- Spaces two laminate plates 30 mm apart at the rear of a small aircraft body and ties them together.
- Datum: the post's lower end. The lower plate is 3 mm thick and takes an M3 x 6 button screw from below; the upper is 2 mm thick and takes an M3 x 6 countersunk screw from above.
- A plastic tail is pressed onto the post from 0.2 to 9 mm and from 22 to 29.85 mm up; its six-sided bores are 4.92 mm across flats.
- Between them, from 14 to 20.5 mm, a side panel snaps on with a claw made for a 5 mm round.
- Carries part of a 900 g battery, and sideways knocks in a crash.
- 10,000 a year.

The tail's bores and the panel's claw both want a plain 5 mm round, so the post has no hexagon or knurl. I turn it from 6061-T6 bar, which is light and takes a cut thread.

A 2.5 mm hole runs right through and is tapped M3 for 8 mm from each end. The screws enter only 3 and 4 mm, so neither can bottom. The wall outside the thread is (5 - 3) / 2 = 1 mm.

Outer edges have a 0.3 mm chamfer, which starts the post into the tail's bores. Each thread mouth opens to 3.6 mm as a lead-in. Together they leave a bearing ring only 0.4 mm wide at each end. That can dent the laminate, so the screws need a light, set torque.

CAD program (CadQuery, mm):

```python
"""Long post."""

import cadquery as cq

PLATE_T = 3
ARM_T = 6
BAY = 21
Z_ARM = 9
Z_MIDDLE = Z_ARM + ARM_T
Z_DECK = Z_MIDDLE + PLATE_T
Z_TOP = Z_DECK + BAY
LEAD_IN = 0.3
POST_D, POST_THREAD = 5, 8

length = Z_TOP - Z_ARM

result = (
    cq.Workplane("XY")
    .circle(POST_D / 2)
    .extrude(length)
    .faces(">Z")
    .workplane()
    .hole(2.5)
    .faces(">Z")
    .workplane()
    .hole(3, POST_THREAD)  # M3
    .faces("<Z")
    .workplane()
    .hole(3, POST_THREAD)  # M3
    .faces("<Z or >Z")
    .edges()
    .chamfer(LEAD_IN)
)
```
